This part carries a 10 µL pipette's tip and houses its air cylinder; users unscrew it for greasing; 40,000 a year. Heights are from the standard seat, 4.75 mm across, widening upward by 0.07 mm per mm: the shortest tip narrows from 4.5 mm at −3 mm to 0.5 mm at −43 mm, and should hold little air; a 1.6 mm tube slides to −5 mm through an O-ring (0.8 mm cord) at 5 mm; another (0.6 mm cord), on a 3 mm spigot, runs between 23.8 and 28.1 mm; between the rings, a 3.4 mm support at 5.5 mm closes the lower one's gland and carries a 3.3 mm spring; a 9.2 mm spring support rests at 82.4 mm; the handle's floor is at 97.5 mm, below an M13×1 thread; the ejector sleeve is 5.7 mm inside at 9 mm, 7 mm at 77 mm, then 14.9 mm to 95.5 mm. It bears 20 N up from the tip, 18 N down from springs, 121 °C steam and ethanol.

Outside, the standard seat comes first: 4.75 mm, growing to 5.45 mm over 10 mm. PVDF bears steam and ethanol, and is injection moulded in an unsplit cavity there, since a parting line would leak.

Below the seat a nose reaches 14 mm down. It takes up air and gives the tube room to descend. Its end is 2.8 mm across; the shortest tip is 4.5 − 4 × 11 / 40 = 3.4 mm there, so 0.3 mm is left a side. The price is a wall of 0.8 mm.

Inside, the lower gland is 2.95 mm across, which squeezes the cord to 0.675 mm. The upper ring runs on a parallel land, 4 mm across and 5 mm long, so its squeeze stays constant. Two 1 mm vents keep the air between the rings from being compressed.

A 15 mm flange passes the tip's 20 N to the handle's floor. Below it, a hexagon takes a 13 mm spanner: it is 12.4 mm across flats at its foot and, with draft, 12.7 mm under the flange.

The part in build123d (millimetres):

```python
"""Tip cone. Standard 200 microlitre tip seat, with a slim nose below it that takes up dead air.

z = 0 is the nose's end, 14 mm below the seat from which the brief counts. NOSE_Z and FOOT_Z count from the tip's end.
"""

import math
from build123d import *

DRAFT = 0.55
LEAN = math.tan(math.radians(DRAFT))
TIP_LENGTH = 52.5
SEAT_D = 4.75
SEAT_TAPER = 0.07
SEAT_DEPTH = 7
SEAT_LENGTH = 10
NOSE_Z = 31.5
SEAT_LEAD_IN = 1.8
FOOT_Z = 133
NOSE_D, NOSE_ROOT_D = 2.8, 3.7  # the nose hangs clear in the shortest standard tip
NOSE_BORE, THROAT_H, THROAT_D = 1.2, 8, 1.75
GLAND_H, GLAND_DEPTH, GLAND_D, BARREL_FOOT_D = 18.5, 1, 2.95, 3.55
BARREL_D, LAND_H, LAND_LENGTH, VENT_H, VENT_D = 4, 37.5, 5, 29, 1
FUNNEL_SLOPE = 0.5
CUP_H = 94
CUP_FLOOR_H = 96.4
FLOOR_H = 10
WALL = 1.6
CONE_THREAD = 13
CONE_THREAD_LENGTH = 11
CONE_FLANGE_R = 7.5
CONE_SHOULDER = FOOT_Z + FLOOR_H - NOSE_Z


def turned(*corners):
    """A solid of revolution about z through corners (r, z) or (r, z, fillet)."""
    with BuildPart() as solid:
        with BuildSketch(Plane.XZ) as profile:
            Polygon(*[c[:2] for c in corners], align=None)
            for r, z, radius in (c for c in corners if len(c) == 3):
                fillet(profile.vertices().sort_by_distance((r, z, 0))[0], radius)
        revolve(axis=Axis.Z)
    return solid.part


def bore(d, z0, z1, x=0, lean=LEAN):
    """A core or stem with draft: d across at z0, wider toward z1."""
    return Solid.make_cone(d / 2, d / 2 + lean * abs(z1 - z0), abs(z1 - z0), Plane((x, 0, z0), z_dir=(0, 0, z1 - z0)))


def vent(side):
    return Solid.make_cylinder(VENT_D / 2, 25, Plane((0, 0, VENT_H), z_dir=(side, 0, 0)))


seat, flange = TIP_LENGTH - SEAT_DEPTH - NOSE_Z, CONE_SHOULDER
top, stem = flange + CONE_THREAD_LENGTH, (SEAT_D + SEAT_TAPER * SEAT_LENGTH) / 2
barrel, land = GLAND_H + GLAND_DEPTH, LAND_H + LAND_LENGTH
with BuildPart() as cone:
    add(turned((0, 0), (NOSE_D / 2, 0, 0.3), (NOSE_ROOT_D / 2, seat - SEAT_LEAD_IN), (SEAT_D / 2, seat), (stem, seat + SEAT_LENGTH), (stem + LEAN * (CUP_H - seat - SEAT_LENGTH), CUP_H), (0, CUP_H)))
    with BuildSketch(Plane.XY.offset(CUP_H)):  # flats for the service spanner
        RegularPolygon(6.2, 6, major_radius=False, rotation=30)
    extrude(amount=flange - CUP_H, taper=-DRAFT)
    add(turned((0, flange - WALL), (CONE_FLANGE_R, flange - WALL), (CONE_FLANGE_R, flange), (CONE_THREAD / 2, flange), (CONE_THREAD / 2, top), (0, top)))
    # Gland with its lead-in, barrel with a parallel land for its O-ring, and vents for the spring's chamber
    add(turned((0, GLAND_H), (GLAND_D / 2, GLAND_H), (GLAND_D / 2, barrel), (BARREL_FOOT_D / 2, barrel + (BARREL_FOOT_D - GLAND_D) / 2 / FUNNEL_SLOPE),
               (BARREL_D / 2, LAND_H), (BARREL_D / 2, land), (BARREL_D / 2 + LEAN * (CUP_FLOOR_H - land), CUP_FLOOR_H), (0, CUP_FLOOR_H)), mode=Mode.SUBTRACT)
    add(Solid.make_cone(NOSE_BORE / 2, THROAT_D / 2, THROAT_H), mode=Mode.SUBTRACT)
    add([bore(THROAT_D, THROAT_H, GLAND_H), bore(9.5, CUP_FLOOR_H, top), vent(1), vent(-1)], mode=Mode.SUBTRACT)

result = cone.part
```
